A robot's wheel motor drives its hub through a sun gear, three planets and a ring gear. Design the planet.

- Sun: 12 teeth, module 0.8, 20°, shifted outward by 0.4 module.
- Ring: 144 teeth and 10 mm wide, with a tip circle of 112.96 mm and a root circle of 116.56 mm.
- The planets' axes lie 120° apart on a radius of 31.2 mm. Neighbours must not touch.
- Each turns on a ball bearing, 28 mm outside and 8 mm wide, which ends flush with the ring's outer face. The bearing's outer ring turns with the gear and must not creep inward.
- On the inner side a 16 mm collar on the pin reaches up to the bearing.
- Peak load is 507 N at each of the two meshes, at up to 200 rpm, in grease.
- It runs both ways and must not jam with heat.
- 720 a year.

Ring and sun settle the count: (144 − 12) / 2 = 66 teeth. The axes are 31.2 × √3 = 54.04 mm apart, while an unshifted gear would be 54.4 mm across, so neighbours would collide. Shifting the teeth inward by 0.4 module brings the tips to 53.76 mm and leaves 0.28 mm. It also balances the sun's shift, so the centre distance stays standard.

The gear is as wide as the ring, 10 mm. At peak, 507 N / (10 × 0.8 mm) is 63 N/mm² of unit load, moderate for hardened 42CrMo4. The teeth are thinned by 0.06 mm for backlash.

The bearing is pressed into a seat 8 mm deep. The remaining 2 mm form a lip with a 24 mm hole, which stops the outer ring and clears the pin's collar. An M7 seat can still leave the outer ring up to 0.009 mm loose, and it would then creep round in the gear under load. So retaining compound holds it as well as the press. Seat and ring are degreased first, and the film is kept thin, so that none reaches the balls. The blank is turned, hobbed on its bore and hardened, and then the seat is ground.

CAD program (build123d, mm):

```python
"""Planet gear. z points outward along its axis, and its inner face lies at z = 20."""

import math
from functools import cache
from build123d import *

SIDES = (1, -1)
MODULE, SUN_TEETH, PLANET_TEETH, BACKLASH = 0.8, 12, 66, 0.06
RING_TEETH = SUN_TEETH + 2 * PLANET_TEETH  # 12 to 1 with the carrier held
SHIFT = {SUN_TEETH: 0.4, PLANET_TEETH: -0.4, RING_TEETH: -0.4}  # outward, in modules; keeps the sun free of undercut
GEAR_Z = 20
GEAR_W = 10
PLANET_BEARING_Z = 22
BEARINGS = {"6005": (25, 47, 12), "6004": (20, 42, 12), "6001": (12, 28, 8), "6800": (10, 19, 5), "696": (6, 15, 5)}
SEAT = {size: outside - 0.012 for size, (_, outside, _) in BEARINGS.items()}  # M7, for a pressed outer ring


def tan(degrees):
    return math.tan(math.radians(degrees))


def polar(r, degrees):
    return r * math.cos(math.radians(degrees)), r * math.sin(math.radians(degrees))


def chamfered(corners):
    """(radius, z) points of a turned outline from its (diameter, z) or (diameter, z, chamfer) corners."""
    points = [Vector(c[0] / 2, c[1]) for c in corners]
    out = []
    for k, corner in enumerate(corners):
        ways = [(points[j % len(points)] - points[k]).normalized() for j in (k - 1, k + 1)]
        out += [points[k] + way * corner[2] for way in ways] if len(corner) > 2 else [points[k]]
    return [(p.X, p.Y) for p in out]


def outline(points, mode=Mode.ADD):
    """A polygon in the running sketch, whichever way round its points go."""
    area = sum(a[0] * b[1] - a[1] * b[0] for a, b in zip(points, [*points[1:], points[0]]))
    Polygon(*(points if area > 0 else points[::-1]), align=None, mode=mode)


def half_section(*corners):
    """The sketch that is revolved about z for a turned piece."""
    with BuildSketch(Plane.XZ) as sketch:
        outline(chamfered(corners))
    return sketch.sketch


def gear_outline(teeth, tip, root, thinning):
    """Involute teeth of 20 degrees between two radii, the first on +x."""
    pitch_r = MODULE * teeth / 2
    base = pitch_r * math.cos(math.radians(20))

    def half_tooth(r):
        roll = [math.tan(a) - a for a in (math.radians(20), math.acos(min(base / r, 1)))]
        return math.degrees((MODULE * (math.pi / 2 + 2 * SHIFT[teeth] * tan(20)) - thinning) / (2 * pitch_r) + roll[0] - roll[1])

    foot = max(base, root)
    edges = []
    for k in range(teeth):
        turn, step = 360 * k / teeth, 360 / teeth
        for s in SIDES:
            flank = [polar(r, turn + s * half_tooth(r)) for r in (foot, (foot + tip) / 2, tip)]
            edges.append(Edge.make_three_point_arc(*flank))
            if foot > root:
                edges.append(Edge.make_line(polar(root, turn + s * half_tooth(foot)), flank[0]))
        edges.append(Edge.make_line(polar(tip, turn - half_tooth(tip)), polar(tip, turn + half_tooth(tip))))
        edges.append(Edge.make_line(polar(root, turn + half_tooth(foot)), polar(root, turn + step - half_tooth(foot))))
    return Face(Wire(edges))


def tip_d(teeth):
    return MODULE * (teeth + 2 + 2 * SHIFT[teeth])


def spur_outline(teeth):
    return gear_outline(teeth, tip_d(teeth) / 2, tip_d(teeth) / 2 - 2.25 * MODULE, BACKLASH)


# Retaining compound holds the bearing's outer ring as well as the press, since an M7 seat can leave it 0.009 mm loose.
PLANET_BLANK = [(24, GEAR_Z), (tip_d(PLANET_TEETH), GEAR_Z), (tip_d(PLANET_TEETH), GEAR_Z + GEAR_W),
                (SEAT["6001"], GEAR_Z + GEAR_W, 0.4), (SEAT["6001"], PLANET_BEARING_Z), (24, PLANET_BEARING_Z)]


@cache
def make_planet():
    with BuildPart() as planet:
        revolve(half_section(*PLANET_BLANK), Axis.Z)
        extrude(Pos(0, 0, GEAR_Z) * spur_outline(PLANET_TEETH), GEAR_W, dir=(0, 0, 1), mode=Mode.INTERSECT)
    return planet.part


result = make_planet()
```
